The equipment bay of a welding cart is closed on both sides by a removable panel, 400 a year, that lets cooling air through to the welding source. It stands on the deck, flush with the cart's side, in a gap of 800 mm between a cabinet and a post; the welded frame may make that gap up to 3 mm wider or narrower. M5 threads await it. From the deck and the cabinet's face, they are in cabinet and post at heights of 52 and 352 mm, 14 mm in from the outer face, and in the deck at 248 and 548 mm along, 47 mm in. The panel may be up to 450 mm high. It carries no load but knocks and leaning, indoors among spatter.

This is a cover that must stay flat and go into a frame that is never quite true. I cut it from 1.5 mm DC01 and bend all four edges, which stiffens the sheet and gives faces for the screws.

It is 796 x 404 mm, so it fits the gap with 4 mm to spare, and washers of a chosen thickness fill what is left at the post. The end flanges are 25 mm deep for screws at 14. The bottom one is 55 for screws at 47, and the top one 15, only as a stiff edge.

The screw holes are slots of 13 x 6.6. They run upright in the ends and lengthwise in the foot, so each row gives in the direction that the other fixes.

Air passes three columns of eight slots, 184 x 10 mm each, about 436 cm² in all. The 54 mm bridges between the columns keep the sheet stiff.

CAD program (build123d, mm):

```python
"""Side panel. The origin is the middle of its outer face, with y up and z into the bay: the deck is at y = -202, and the cabinet's face at x = -398 or, on the cart's other side, 398."""

import functools
from build123d import *

CART_L = 1140
TUBE = 40
PANEL_T, PANEL_H, PANEL_LEGS = 1.5, 404, (25, 25, 55, 15)
SLOT, SLOT_PITCH, SLOTS, SLOT_Y = (184, 10), (238, 40.5), (3, 8), 21
PANEL_END_SCREWS, PANEL_END_IN = (-150, 150), 14
PANEL_FOOT_SCREWS, PANEL_FOOT_IN = (-150, 150), 47
PANEL_GAP, PANEL_SLOT = 4, 13  # a shim, picked from 1 to 7 thick, fills the gap at the push post; the screws stand in slots
CAB_D = 300
METRIC = {3: (0.5, 3.4, 5.5, 2.5), 4: (0.7, 4.5, 7, 3), 5: (0.8, 5.5, 8.5, 4), 6: (1, 6.6, 10, 5), 8: (1.25, 9, 13, 6), 10: (1.5, 11, 16, 8)}
CUT = Mode.SUBTRACT


def clear(d):
    return METRIC[d][1]


def block(xs, ys, zs, mode=Mode.ADD):
    with Locations((min(xs), min(ys), min(zs))):
        Box(abs(xs[1] - xs[0]), abs(ys[1] - ys[0]), abs(zs[1] - zs[0]), align=Align.MIN, mode=mode)


@functools.cache
def pan(w, h, t, legs):
    """Sheet with its outer face on z = 0 and flanges, bent at a radius of one thickness, on its -x, +x, -y and +y edges."""
    xs = (-w / 2 + 2 * t * bool(legs[0]), w / 2 - 2 * t * bool(legs[1]))
    ys = (-h / 2 + 2 * t * bool(legs[2]), h / 2 - 2 * t * bool(legs[3]))
    with BuildPart() as sheet:
        block(xs, ys, (0, t))
        for leg, start, way, length in zip(legs, ((xs[0], ys[0]), (xs[1], ys[1]), (xs[1], ys[0]), (xs[0], ys[1])), ((-1, 0), (1, 0), (0, -1), (0, 1)), (ys[1] - ys[0],) * 2 + (xs[1] - xs[0],) * 2):
            if leg:
                with BuildSketch(Plane(start, way, Vector(way).cross(Vector(0, 0, 1)))):
                    with BuildLine():
                        RadiusArc((0, 0), (2 * t, 2 * t), -2 * t)
                        Polyline((2 * t, 2 * t), (2 * t, leg), (t, leg), (t, 2 * t))
                        RadiusArc((t, 2 * t), (0, t), t)
                        Line((0, t), (0, 0))
                    make_face()
                extrude(amount=length)
    return sheet.part


SIDE_RAIL_L = CART_L - TUBE
PANEL_L = SIDE_RAIL_L - CAB_D - PANEL_GAP
PANEL_SPOTS = ([Pos(s * (PANEL_L / 2 - PANEL_T), v, PANEL_END_IN) * Rot(0, -s * 90, 0) * Rot(0, 0, 90) for s in (-1, 1) for v in PANEL_END_SCREWS]
               + [Pos(u, PANEL_T - PANEL_H / 2, PANEL_FOOT_IN) * Rot(-90, 0, 0) for u in PANEL_FOOT_SCREWS])

with BuildPart() as panel:
    add(pan(PANEL_L, PANEL_H, PANEL_T, PANEL_LEGS))
    with BuildSketch():
        with Locations((0, SLOT_Y)), GridLocations(*SLOT_PITCH, *SLOTS):
            SlotOverall(*SLOT)
    extrude(amount=PANEL_T, mode=CUT)
    with BuildSketch(*[Plane(spot) for spot in PANEL_SPOTS]):
        SlotOverall(PANEL_SLOT, clear(6))
    extrude(amount=-PANEL_T, mode=CUT)

result = panel.part
```
